At the foot of a robot sweeper's vertical drive spindle, a gear must turn a horizontal axle at the same speed, 167 rpm. The datum is the point where the two axes cross at 90°. The mating PA6 bevel gear has 12 straight teeth of module 0.7 mm, at a pressure angle of 20°, thinned by 0.13 mm for backlash. The axle, 3.5 mm in diameter, passes through the datum. The spindle comes down from above: its end is 2 mm in diameter, swollen to 2.15 mm by a knurl, and reaches to 3.2 mm from the datum, and its shoulder is at 7.7 mm. At 7.85 mm lies a plastic bearing face, which must take the gear's upward thrust. Running torque is 9 N·mm, with 40 N·mm at stall. The gears are greased; plan for 200,000 a year.

Equal speeds at 90° ask for a mitre gear with 12 teeth of module 0.7 on a 45° cone. I mould it in acetal, which runs well on the PA6 gear and on the plastic thrust face.

The toothed body starts 3.2 mm from the datum at its centre and ends at 5.7 mm. Its teeth reach down to 2.42 mm, which clears the axle's surface by 0.67 mm. A 5 mm hub goes on to 7.7 mm, where it meets the spindle's shoulder and leaves 0.15 mm to the thrust face. Less its 0.3 mm lead-in and the 0.2 mm chamfer on the spindle's end, the 1.98 mm bore grips the knurl over 4 mm.

At stall the teeth carry 40 / 3.47 = 11.5 N at their mean radius. With a 2.05 mm face, a mean module of 0.58 mm and a form factor of 0.3, that gives about 32 MPa in bending, roughly half of acetal's yield. My teeth are thinned by 0.13 mm like the mating gear's, so the pair has a backlash of 0.26 mm at the outer end, which allows for moulding errors. The gate sits on the free end inside the teeth, so no scar touches the thrust face.

The model, in CadQuery:

```python
"""Pinion. Its z is the distance from the axle's axis."""

import math
import cadquery as cq

RIB_DRAFT = 0.6
SHAFT_D = 2
TIGHT = 0.02
PRESS_D = SHAFT_D - TIGHT
LEAD_IN = 0.3
MITRE_MODULE, MITRE_TEETH, MITRE_DEDENDUM, MITRE_BACKLASH = 0.7, 12, 1.4, 0.13
PRESSURE_ANGLE, HUB_D = 20, 4.6
MITRE_TOE, MITRE_BACK, PINION_HUB = 3.2, 5.7, 7.7  # from the point where the two axes cross


def slope(angle):
    return math.tan(math.radians(angle))


def polar(radius, angle, x=0):
    return (x + radius * math.cos(math.radians(angle)), radius * math.sin(math.radians(angle)))


def half_tooth(module, teeth, r, backlash):
    """Half the angle that an involute tooth spans at radius r."""
    pitch_r = module * teeth / 2
    base_r = pitch_r * math.cos(math.radians(PRESSURE_ANGLE))

    def involute(radius):
        a = math.acos(min(1, base_r / radius))
        return math.tan(a) - a

    return math.degrees((math.pi * module / 2 - backlash) / (2 * pitch_r) + involute(pitch_r) - involute(r))


def mitre_gear():
    """A straight bevel gear of 45 degrees without hub or bore, with its apex at the origin and a gap on +x."""
    m, lean = MITRE_MODULE, math.sqrt(0.5)
    pitch_r, teeth = m * MITRE_TEETH / 2, MITRE_TEETH / lean  # its teeth are those of a spur gear that lies on the back cone
    cone = pitch_r / lean
    base_r, root_r = cone * math.cos(math.radians(PRESSURE_ANGLE)), cone - MITRE_DEDENDUM * m
    radii = [root_r] + [base_r + (cone + 1.2 * m - base_r) * f for f in (0, 0.1, 0.3, 0.6, 1)]
    flank = [polar(r, 180 / teeth - half_tooth(m, teeth, r, MITRE_BACKLASH), -cone) for r in radii]
    sections = []
    for f in (0.55, 1.3):
        left, right = [[(f * x, side * f * y) for x, y in flank] for side in (1, -1)]
        plane = cq.Plane(origin=(f * pitch_r, 0, f * pitch_r), xDir=(1, 0, -1), normal=(1, 0, 1))
        sections.append(
            cq.Workplane(plane)
            .moveTo(*left[1])
            .lineTo(*left[0])
            .lineTo(*right[0])
            .lineTo(*right[1])
            .spline(right[2:], includeCurrent=True)
            .lineTo(*left[-1])
            .spline(left[-2:0:-1], includeCurrent=True)
            .close()
            .val()
        )
    gap = cq.Solid.makeLoft(sections)
    gaps = cq.Workplane("XY").polarArray(0, 0, 360, MITRE_TEETH).eachpoint(lambda loc: gap.moved(loc))

    tip, root = [(pitch_r + h * lean, pitch_r - h * lean) for h in (m, -MITRE_DEDENDUM * m)]
    toe = MITRE_TOE / root[1]
    return (
        cq.Workplane("XZ")
        .polyline([
            (0, MITRE_TOE),
            (toe * root[0] - 0.1, MITRE_TOE),
            (toe * tip[0], toe * tip[1]),
            tip,
            (tip[0] - 0.03, MITRE_BACK),
            (0, MITRE_BACK),
        ])
        .close()
        .revolve(360, (0, 0, 0), (0, 1, 0))
        .cut(gaps)
    )


hub_length = PINION_HUB - MITRE_BACK
hub = (
    cq.Workplane("XY", origin=(0, 0, MITRE_BACK))
    .circle((HUB_D + 0.4) / 2 + hub_length * slope(RIB_DRAFT))
    .extrude(hub_length, taper=RIB_DRAFT)
)

# A through bore with a lead-in at the hub's end
pinion = (
    mitre_gear()
    .union(hub)
    .faces(">Z")
    .workplane(origin=(0, 0, PINION_HUB))
    .hole(PRESS_D)
    .faces(">Z")
    .edges(cq.selectors.RadiusNthSelector(0))
    .chamfer(LEAD_IN)
)

result = pinion
```
